- Presses a sliding quill against the far side of its bore, to take up clearance.
- Quill: turned steel, 39.96 diameter. It turns slowly and moves 16 mm lengthwise over a knife's life.
- The shoe works in a plain hole, 14.5 diameter, square to the quill and meeting it on its centreline.
- From the quill's surface to the underside of a screw plug there are 28 mm, shared by the shoe and a coil spring still to be chosen.
- Force wanted: about 360 N, constant.
- It must not score the quill or jam in its hole. Some oil is present.
- Quantity: 300 a year.

A steel quill creeping under 360 N calls for a softer partner, so the shoe is phosphor bronze, turned and parted off from bar.

At 14.3 mm diameter it has 0.2 mm of play in its hole and slides freely. A height of 8 mm guides it against tipping and leaves 20 mm for the spring, which needs that room to give such a force.

The face is flat. A hollow matching the quill would carry better at first, but a round shoe can turn in its hole and the hollow would then sit crosswise. A flat touches along a line in any position and beds in. Both ends have 0.5 mm chamfers, so neither edge digs into the hole and the shoe can go in either way up.

The model, in CadQuery:

```python
"""Quill shoe."""

import cadquery as cq

EDGE_BREAK = 0.5
SHOE_H = 8

result = (
    cq.Workplane("XY")
    .circle(14.3 / 2)
    .extrude(SHOE_H)
    .faces("<Z or >Z")
    .edges()
    .chamfer(EDGE_BREAK)
)
```
